At the rear of a treadmill, one plate on each side holds the roller's bearing unit and ties the frame together; the year's need is 4,000. From the roller's axis, a 50 mm square cross tube meets the inboard face 172 mm forward and 21 mm down, a side beam, two 30 mm ties and the block for an adjusting screw are welded to the outboard face, and the lifting handle takes two M8 bolts 51 mm forward and 76 mm down, and 111 mm forward and 45 mm down. The 20 mm shaft passes through, its unit hangs on two M10 bolts with 10 mm square necks 90 mm apart, both must shift 7 mm either way along a line that falls 8.2 degrees toward the front, a cover with an inside radius of about 111 mm wraps the end, and a footfall can put 2,500 N on the shaft.

Everything here lies in one plane, so a laser-cut plate of 5 mm mild steel does the whole job, and being flat it serves both sides. It is welded to its neighbours.

The load is small for a plate this deep. With 2,500 N at the shaft, 172 mm from the cross tube, 430 Nm acts on a section 190 mm high: 430,000 / 30,100 = 14 MPa.

The shaft's slot is 26 mm high and open at the rear, so the roller can be slid in complete with its wheels. The two bolt slots are 27 x 11 mm. Their length gives the 7 mm of adjustment each way, and their width stops the square necks from turning, so the nuts can be worked from outboard alone. The round end has a radius of 110 mm and backs the cover. Two 9 mm holes take the handle's bolts.

The part in OpenSCAD (millimetres):

```openscad
/*
Rear plate, in the side view: X forward, Y up.

The origin is the treadmill's own, on the floor; the roller's axis lies at (-737.9, 228.8).
*/

$fn = 96;

DECK_R = 4000;
DECK_Y = 3;
DECK_Z = 191;
DECK_RISE = 2.4;
SLATS = 60;
SLAT_PITCH = 60;
TRACK_R = 100;
ROLLER_S = (SLATS * SLAT_PITCH - 2 * PI * TRACK_R) / 4;
SHAFT_D = 20;
PLATE_T = 5;
PLATE_HALF = 95;
PLATE_END = 110;
MOUNT_S = 76;
CROSS_S = [-570, MOUNT_S, 540];
UNIT_BOLTS = 90;
TAKE_UP = 7;
HANDLE_AT = [-810, 90];
HANDLE_SLOPE = 27;
HANDLE_BOLTS = [138, 206];

// Angle along the deck's arc, in degrees.
function deck_angle(s) = s / DECK_R * 180 / PI;

// A place on the deck, in the side view.
module deck(s) {
    translate([DECK_Y, DECK_Z])
        rotate(DECK_RISE)
            translate([0, DECK_R])
                rotate(deck_angle(s))
                    translate([0, -DECK_R])
                        children();
}

// A point at height v above the deck's arc, in the frame of deck(0).
function arc_point(s, v) =
    [(DECK_R - v) * sin(deck_angle(s)), DECK_R - (DECK_R - v) * cos(deck_angle(s))];

// A curved slot along the deck.
module band(rear, front, half, steps = 32) {
    step = (front - rear) / steps;
    deck(0)
        polygon(concat(
            [for (i = [0:steps]) arc_point(rear + i * step, -half)],
            [for (i = [0:steps]) arc_point(front - i * step, half)]
        ));
    for (s = [rear, front])
        deck(s) circle(half, $fn = 240);
}

// the roller's shaft enters by a slot
module shaft_slot() {
    deck(-ROLLER_S)
        hull()
            for (x = [TAKE_UP - PLATE_END, TAKE_UP])
                translate([x, 0]) circle(d = SHAFT_D + 6);
}

// for the square necks of the take-up bolts
module take_up_slots() {
    deck(-ROLLER_S)
        for (y = [-UNIT_BOLTS / 2, UNIT_BOLTS / 2])
            translate([0, y])
                offset(r = 2) offset(delta = -2)
                    square([2 * TAKE_UP + 13, 11], center = true);
}

module handle_holes() {
    translate(HANDLE_AT)
        rotate(HANDLE_SLOPE)
            for (u = HANDLE_BOLTS)
                translate([u, 0]) circle(4.5);
}

module plate() {
    linear_extrude(PLATE_T)
        difference() {
            union() {
                band(-ROLLER_S, CROSS_S[0] + 25, PLATE_HALF);
                deck(1 - ROLLER_S) circle(PLATE_END, $fn = 240);
            }
            shaft_slot();
            take_up_slots();
            handle_holes();
        }
}

plate();
```
